Removable lids on a foam aircraft body are held by magnets. Each magnet needs something to pull on, set into the foam where a flat joint face meets the outer skin. The skin there is up to about 30 degrees off square, and the foam's seat is moulded to suit the piece.

Requirements, measured from that corner:
- The magnet is a disc, 6 mm across and 3 mm thick. Its centre lands 7 mm in from the skin, and it must lie wholly on a flat surface level with the joint face.
- The foam land is about 13 mm deep at its narrowest.
- Pull: take 10 N, many times over the aircraft's life. The foam must not tear, and its corner must survive lids being knocked on.
- Wet grass and damp storage.
- Six per aircraft, so 30,000 a year.

The piece must be magnetic, thin and well spread on soft foam. Low-carbon steel DC01, 0.8 mm thick, does that. At 30,000 a year it is notched, bent and cut off in a progressive die, then zinc-plated against damp.

It is an angle. The long leg is 11 x 11 mm, so the magnet, which covers 4 to 10 mm from the skin, lies on flat metal clear of the bend and 1 mm short of the far edge. The glued face of about 100 mm2 sees 10 / 100 = 0.1 MPa.

The short leg turns down 4.5 mm at the skin. It covers the foam corner where lids strike, and adds glue area that is loaded in shear when the magnet pulls. The bend has a 0.8 mm inside radius, equal to the thickness.

The part in FreeCAD (millimetres):

```python
"""Catch plate."""

import math

import FreeCAD as App
import Part
from FreeCAD import Vector

CATCH_W, CATCH_L, CATCH_FLANGE, CATCH_T = 11, 11, 4.5, 0.8

y = -CATCH_W / 2
bend = 2 * CATCH_T  # outer bend radius, the inner one is CATCH_T
mid_out = -bend + bend * math.cos(math.radians(45))
mid_in = -bend + CATCH_T * math.cos(math.radians(45))

p1 = Vector(-CATCH_L, y, 0)
p2 = Vector(-CATCH_L, y, -CATCH_T)
p3 = Vector(-bend, y, -CATCH_T)
p4 = Vector(-CATCH_T, y, -bend)
p5 = Vector(-CATCH_T, y, -CATCH_FLANGE)
p6 = Vector(0, y, -CATCH_FLANGE)
p7 = Vector(0, y, -bend)
p8 = Vector(-bend, y, 0)

section = Part.Wire([
    Part.LineSegment(p1, p2).toShape(),
    Part.LineSegment(p2, p3).toShape(),
    Part.Arc(p3, Vector(mid_in, y, mid_in), p4).toShape(),
    Part.LineSegment(p4, p5).toShape(),
    Part.LineSegment(p5, p6).toShape(),
    Part.LineSegment(p6, p7).toShape(),
    Part.Arc(p7, Vector(mid_out, y, mid_out), p8).toShape(),
    Part.LineSegment(p8, p1).toShape(),
])
plate = Part.Face(section).extrude(Vector(0, CATCH_W, 0))

result = plate
Part.show(result)
```
